Each leg strut of a drone meets its landing skid in a joint that must be stiff, free of play and light. With the skid's axis as datum, the skid is a 22 mm round tube that runs through, 16 mm above the ground, and the strut is a 20 mm round tube, square to the skid and leaning 21.3° from upright, whose end rests on the skid's upper side. In a hard, fully loaded touchdown the joint meets the ground itself and passes an estimated 0.8 kN up into the strut; the tubes are heat-treated and must keep their temper, the place is wet and dirty, and 600 joints are made a year.

Heat would soften the tubes, so welding is out. I mill one fitting from 6061-T6 with a bore for each tube, and glue, rivets and screws do the rest.

The sleeve on the skid is 38 mm long and 25 mm across. Its underside is 3.5 mm above the ground, so the skid can bend that far before the sleeve lands. Its 22.2 mm bore leaves room for adhesive, and a rivet backs up the bond.

The strut's socket reaches 33 mm above the skid's axis, and its bore runs down to the skid, so the strut's end stands on the tube and pushes straight through. The bore is 20.1 mm. A 1.2 mm slit in the upper part and an M3 screw in an ear on each side close it on the strut and take out the play; a rivet stops the strut from pulling out.

Both walls are about 1.4 mm. Where the bores meet, the body is squared off to carry the corner.

CAD program (FreeCAD, mm):

```python
"""Skid tee. A sleeve on the skid, along x, and a slit socket for the strut, along z."""

import math
import FreeCAD as App
import Part
from FreeCAD import Vector

M3_CLEAR = 3.4
SLIP, BOND = 0.1, 0.2  # play of a tube in a seat that pinches it, and in one where it is bonded
LEAD_IN = 0.5
SLIT = 1.2
LEG_RIVET_D = 3.2
RIVET_PLAY = 0.1
UNDER_R = 3.25
STRUT_D = 20
SKID_D = 22
FOOT_SLEEVE_D, FOOT_LENGTH, FOOT_SOCKET_D, FOOT_TOP = 25, 38, 23, 33
FOOT_EAR_X, FOOT_EAR_Z, FOOT_EAR_R, FOOT_EAR_T, FOOT_RIVET_Z, FOOT_SLIT_Z = 16, 28.5, 4.5, 8, 18, 22
LEG_HOLE = LEG_RIVET_D + RIVET_PLAY
FOOT_SHOULDER = FOOT_SLEEVE_D / 2 + LEAD_IN
X = Vector(1, 0, 0)
Y = Vector(0, 1, 0)
Z = Vector(0, 0, 1)


def foot_ears_plan():
    """The socket with a bar across it, longer than the ears, and fillets where they meet."""
    socket_r, half_t = FOOT_SOCKET_D / 2, FOOT_EAR_T / 2
    end = FOOT_EAR_X + 2 * FOOT_EAR_R
    cy = half_t + UNDER_R
    cx = math.sqrt((socket_r + UNDER_R) ** 2 - cy ** 2)
    centre = Vector(cx, cy, 0)
    inward = centre * (-1 / centre.Length)
    on_bar = centre - Y * UNDER_R
    middle = centre + (inward - Y).normalize() * UNDER_R
    on_socket = centre + inward * UNDER_R

    def at(point, sx, sy):
        return Vector(sx * point.x, sy * point.y, 0)

    edges = []
    for side in (1, -1):
        edges += Part.makePolygon([
            at(on_bar, side, -side),
            Vector(side * end, -side * half_t, 0),
            Vector(side * end, side * half_t, 0),
            at(on_bar, side, side),
        ]).Edges
        edges.append(Part.Arc(at(on_bar, side, side), at(middle, side, side), at(on_socket, side, side)).toShape())
        edges.append(Part.Arc(at(on_socket, side, side), Vector(0, side * socket_r, 0), at(on_socket, -side, side)).toShape())
        edges.append(Part.Arc(at(on_socket, -side, side), at(middle, -side, side), at(on_bar, -side, side)).toShape())
    return Part.Face(Part.Wire(edges))


def foot_ears_side():
    y = -FOOT_SOCKET_D
    low, high = FOOT_EAR_Z - FOOT_EAR_R, FOOT_EAR_Z + FOOT_EAR_R
    a, b = Vector(-FOOT_EAR_X, y, low), Vector(FOOT_EAR_X, y, low)
    c, d = Vector(FOOT_EAR_X, y, high), Vector(-FOOT_EAR_X, y, high)
    return Part.Face(Part.Wire([
        Part.LineSegment(a, b).toShape(),
        Part.Arc(b, Vector(FOOT_EAR_X + FOOT_EAR_R, y, FOOT_EAR_Z), c).toShape(),
        Part.LineSegment(c, d).toShape(),
        Part.Arc(d, Vector(-FOOT_EAR_X - FOOT_EAR_R, y, FOOT_EAR_Z), a).toShape(),
    ]))


ears = foot_ears_plan().extrude(Z * (FOOT_TOP + FOOT_EAR_R))
ears = ears.common(foot_ears_side().extrude(Y * (2 * FOOT_SOCKET_D)))
socket = Part.makeCylinder(FOOT_SOCKET_D / 2, FOOT_TOP)
shoulder = Part.makeBox(FOOT_SLEEVE_D, FOOT_SLEEVE_D, FOOT_SHOULDER, Vector(-FOOT_SLEEVE_D / 2, -FOOT_SLEEVE_D / 2, 0))
sleeve = Part.makeCylinder(FOOT_SLEEVE_D / 2, FOOT_LENGTH, X * (FOOT_LENGTH / 2), X * -1)

tee = ears
for solid in (socket, shoulder, sleeve):
    tee = tee.fuse(solid).removeSplitter()

# the seats of the skid and the strut, with 45 degree lead-ins
skid_r = (SKID_D + BOND) / 2
strut_r = (STRUT_D + SLIP) / 2
cuts = [Part.makeCylinder(skid_r, FOOT_LENGTH, X * (FOOT_LENGTH / 2), X * -1)]
for side in (1, -1):
    cuts.append(Part.makeCone(skid_r + LEAD_IN, 0, skid_r + LEAD_IN, X * (side * FOOT_LENGTH / 2), X * -side))
cuts.append(Part.makeCylinder(strut_r, FOOT_TOP))
cuts.append(Part.makeCone(strut_r + LEAD_IN, 0, strut_r + LEAD_IN, Z * FOOT_TOP, Z * -1))

# the slit
cuts.append(Part.makeBox(2 * FOOT_LENGTH, SLIT, FOOT_TOP, Vector(-FOOT_LENGTH, -SLIT / 2, FOOT_SLIT_Z)))

# the pinch screws: clearance in the near ear, thread in the far one
for side in (1, -1):
    start = Vector(side * FOOT_EAR_X, -FOOT_EAR_T / 2, FOOT_EAR_Z)
    cuts.append(Part.makeCylinder(M3_CLEAR / 2, FOOT_EAR_T / 2, start, Y))
    cuts.append(Part.makeCylinder(3 / 2, FOOT_EAR_T, start, Y))

# the rivets
for start in (Vector(0, -FOOT_SLEEVE_D / 2, 0), Vector(0, -FOOT_SOCKET_D / 2, FOOT_RIVET_Z)):
    cuts.append(Part.makeCylinder(LEG_HOLE / 2, 4, start, Y))

for tool in cuts:
    tee = tee.cut(tool)

result = tee.removeSplitter()
Part.show(result)
```
